- Carries the foot of an air spring below a frame beam.
- Datum: the beam's flat underside, at the middle of a row of four M8 threads, 15 and 45 mm either side. "Out" is away from the machine's centre.
- The spring's post has an M16 stud and a 36 mm shoulder. Its axis is level, 78 mm below the datum; the shoulder seats 34 mm out.
- The spring pushes down with up to 1,450 N, 132 mm out, and never pulls.
- An air tube in a 10 mm snap bush passes 57 mm down, 22 mm to the left as seen from outside.
- M8 screws for a valve unit, or cable ties for 9 mm holes, sit 36 mm down, 46 mm either side.
- The beam's underside ends 16 mm inward of the row. The floor is 118 mm down.
- Indoor use, many million small load swings.
- 300 wanted yearly.

The push acts 132 mm outside the screw row, so bending governs: 1,450 N × 132 mm = 191 N m. The hanger is an angle, with a flange under the beam and a face hanging down to the post.

The flange is weakest through its four screw holes. At 124 mm wide and 10 mm thick that section sees 130 MPa, against 235 MPa yield. With 8 mm plate it would be over 200 MPa, too much for a load that keeps swinging.

S235 plate, laser-cut and bent once, gives this without a weld at the most loaded corner. The inner bend radius is 12 mm, a little over the thickness, so the plate doesn't crack. The flange's screw holes and the face's valve holes lie close to the bend and are drilled afterwards, so they stay round.

Below the valve holes the face narrows to a rounded tip 24 mm under the post's axis, where little load remains. The post gets a 16.5 mm hole. Zinc protects the steel.

The part in CadQuery (millimetres):

```python
"""Leg hanger. The origin is on the floor at the machine's centre, with z up; the brief's datum is at (0, -262, 118), and out is -y."""

import cadquery as cq

SIDES = (1, -1)
CLEAR = {3: 3.4, 4: 4.5, 5: 5.5, 6: 6.6, 8: 9, 10: 11}


def both(points):
    """Points and their mirror images across x = 0."""
    return [(s * p[0], *p[1:]) for p in points for s in (SIDES if p[0] else (1,))]


def whole(half):
    """An outline from its right half, which is given from -y to +y."""
    return [*half, *((-x, y) for x, y in reversed(half))]


LEG_Z = 40
FOOT_H = 95
PAD_GAP = 5
BASE_Z = FOOT_H + PAD_GAP
BASE_T = 18
BASE_TOP = BASE_Z + BASE_T
BEAM_W = 60
BEAM_Y = -276
BEAM_Z = BASE_TOP
BEAM_BACK = BEAM_Y + BEAM_W / 2
HANGER_Y, HANGER_W, HANGER_T, HANGER_R, HANGER_KNEE, HANGER_TIP = -296, 124, 10, 12, 72, 24
HANGER_SCREWS = both([(15, -262), (45, -262)])
VALVE_SCREWS, TUBE_X, TUBE_Z, TUBE_HOLE, POST_HOLE = both([(46, 82)]), -22, 61, 10, 16.5


def across(y):
    """The workplane at y whose x and y are the product's x and z; it faces -y."""
    return cq.Workplane("XZ", origin=(0, y, 0))


def hanger_face(top):
    """The hanger seen from outside, up to that height, as a block through the beam's width."""
    w = HANGER_W / 2
    return (
        across(BEAM_BACK)
        .polyline(whole([(HANGER_TIP - 8, LEG_Z - HANGER_TIP), (w, HANGER_KNEE), (w, top)]))
        .close()
        .extrude(BEAM_W)
        .edges("|Y and (not >Z)")
        .fillet(15)
    )


t, bend = HANGER_T, HANGER_R + HANGER_T
centre = (HANGER_Y + bend, BEAM_Z - bend)
hanger = (
    cq.Workplane("YZ")
    .moveTo(HANGER_Y, 0)
    .lineTo(HANGER_Y, centre[1])
    .tangentArcPoint((centre[0], BEAM_Z), relative=False)
    .lineTo(BEAM_BACK, BEAM_Z)
    .lineTo(BEAM_BACK, BEAM_Z - t)
    .lineTo(centre[0], BEAM_Z - t)
    .tangentArcPoint((HANGER_Y + t, centre[1]), relative=False)
    .lineTo(HANGER_Y + t, 0)
    .close()
    .extrude(HANGER_W / 2, both=True)
    .intersect(hanger_face(BEAM_Z))
)
for points, d in (([(0, LEG_Z)], POST_HOLE), ([(TUBE_X, TUBE_Z)], TUBE_HOLE), (VALVE_SCREWS, CLEAR[8])):
    hanger = hanger.cut(across(HANGER_Y).pushPoints(points).circle(d / 2).extrude(-t))
hanger = hanger.cut(
    cq.Workplane("XY", origin=(0, 0, BEAM_Z)).pushPoints(HANGER_SCREWS).circle(CLEAR[8] / 2).extrude(-t)
)

result = hanger
```
